Please design the post that stops a robot's swivel axis when the control has failed. It stands in an iron casting, in a bore 40 mm across and 42 mm deep. The floor of the bore is 8 mm thick and has a 9 mm hole for an M8 screw from below. Heights count from the flat face at the bore's mouth.

A lug on the turning part strikes sideways, from either side, between 48 and 80 mm up. A urethane tube, 50 mm outside, 80 mm long and bored to suit you, goes over the post, under a 24 mm washer and an M8 screw. A runaway brings 250 J. The tube gives about 7 mm; the post may then yield some 15 mm, but must not pass more than 20 kN to the castings. It is renewed after such a crash. Dust and spatter. 1,500 a year.

The post is a fuse, so it should bend early and go on bending. I turn it from S355, which is ductile.

At 22 mm diameter the full plastic moment is 22³/6 × 355 = 630 N m, so a push at 64 mm bends it from about 10 kN. With the steel hardened to 500 MPa and the lug bearing at 48 mm, it reaches 18.5 kN, still under the limit. But S355 may have a tensile strength of up to 630 MPa, and would then pass 23 kN, which is too much. So the bar must be bought with a certificate that shows 530 MPa at most, which gives 19.6 kN. A 900 MPa steel would give 33 kN. The energy it takes and the force it passes need a test.

The foot fills the 40 mm bore with 0.03 mm of play. An 8 mm fillet joins post to foot, so the bend does not start at a sharp corner. It lies below the mouth, which leaves the tube a straight post for its whole 80 mm and the foot over 32 mm of full diameter to bear on. Each end has an M8 thread, 12 mm deep above and 15 below.

The model, in build123d:

```python
"""Stop pin. The hard stop of the swivel axis. Up to a fifth of full speed its urethane tube alone stops the arm. In a runaway at full speed and reach (250 J) the tube gives 7 mm
and the mild pin should bend some 15 degrees, 14 mm more, which is meant to hold the force to 20 kN: 45 MPa in the casting that holds it, 130 in the lug. Pin and tube are then renewed"""

import math
from typing import NamedTuple
from build123d import *

FORE = (1, 0, 0)
LEFT = (0, 1, 0)
UP = (0, 0, 1)
DOWN = (0, 0, -1)
STOCK = 3  # the cutter of a hole starts so far outside the face
LEAD = 0.5  # lead-in chamfer of seats and spigots
PLAY = 0.03  # a spigot is so much smaller than its seat
PITCH = {3: 0.5, 4: 0.7, 5: 0.8, 6: 1, 8: 1.25, 10: 1.5, 12: 1.75}
CLEAR = {3: 3.4, 4: 4.5, 5: 5.5, 6: 6.6, 8: 9, 10: 11, 12: 13.5}


def frame(at, out, turn=0):
    """A place whose z points along out."""
    return Location(Plane(at, x_dir=LEFT if out[0] else FORE, z_dir=out)) * Rot(0, 0, turn)


def outline(*corners):
    """A polygon; a third number rounds that corner."""
    points = [corner[:2] for corner in corners]
    clockwise = sum(a[0] * b[1] - a[1] * b[0] for a, b in zip(points, points[1:] + points[:1])) < 0
    with BuildSketch() as sketch:
        Polygon(*(points[::-1] if clockwise else points), align=None)
        for u, v, *radius in corners:
            if radius:
                fillet(sketch.vertices().sort_by_distance((u, v, 0))[0], radius[0])
    return sketch.sketch


def turned(*profile, mode=Mode.ADD):
    """Revolves corners (r, z) about Z."""
    return revolve(Plane.XZ * outline(*profile), Axis.Z, mode=mode)


def chamfered(profile):
    """Corners of a turned section; a third number chamfers that corner."""
    points = []
    for k, (u, v, *size) in enumerate(profile):
        if not size:
            points.append((u, v))
            continue
        for other in (profile[k - 1], profile[(k + 1) % len(profile)]):
            share = size[0] / math.dist((u, v), other[:2])
            points.append((u + (other[0] - u) * share, v + (other[1] - v) * share))
    return points


class Holes(NamedTuple):
    """Like holes: their mouths, and the way out of the metal."""
    kind: str  # drill, ream, tap, pocket (flat floor) or seat (a fit, with a lead-in)
    mouths: list
    out: tuple
    d: float
    depth: float
    through: bool = False
    fine: float = 0  # pitch of a fine thread

    @property
    def pitch(self):
        return self.fine or PITCH[self.d]

    def places(self, lift=0):
        return [frame(mouth, self.out) * Pos(0, 0, lift) for mouth in self.mouths]

    def lifted(self, lift):
        return [tuple(place.position) for place in self.places(lift)]

    def clearance(self, thickness):
        """The holes of the piece that is screwed onto these threads."""
        return Holes("drill", self.lifted(thickness), self.out, CLEAR[self.d], thickness, True)


def machine(*features):
    """Cuts holes into the piece being built; a blind thread is drilled three pitches deeper."""
    for holes in features:
        r, depth = holes.d / 2, holes.depth + (2 if holes.through else 0)
        mouth = [(r + LEAD, STOCK), (r + LEAD, 0), (r, -LEAD)] if holes.kind == "seat" else [(r, STOCK)]
        floor = [(r, -depth), (0, -depth)]
        if holes.kind == "tap" and not holes.through:
            core, end = r - holes.pitch / 2, depth + 3 * holes.pitch
            floor = [(r, -depth), (core, -depth), (core, -end), (0, -end)]
        with BuildPart(mode=Mode.PRIVATE) as tool:
            turned((0, STOCK), *mouth, *floor)
        add([place * tool.part for place in holes.places()], mode=Mode.SUBTRACT)


PIN_D, PIN_SPIGOT, PIN_DEPTH, PIN_FILLET, PIN_HEIGHT = 22, 40, 42, 8, 80
PIN_ROOT = (PIN_D / 2 + PIN_FILLET, -PIN_FILLET)  # where the fillet runs out
PIN_SECTION = chamfered([(0, -PIN_DEPTH), ((PIN_SPIGOT - PLAY) / 2, -PIN_DEPTH, 1), ((PIN_SPIGOT - PLAY) / 2, -PIN_FILLET, LEAD), PIN_ROOT, (PIN_D / 2, 0), (PIN_D / 2, PIN_HEIGHT, 1), (0, PIN_HEIGHT)])
PIN_THREADS = Holes("tap", [(0, 0, PIN_HEIGHT)], UP, 8, 12), Holes("tap", [(0, 0, -PIN_DEPTH)], DOWN, 8, 15)

with BuildPart() as pin:
    turned(*PIN_SECTION)
    Torus(PIN_ROOT[0], PIN_FILLET, mode=Mode.SUBTRACT)
    machine(*PIN_THREADS)

result = pin.part
```
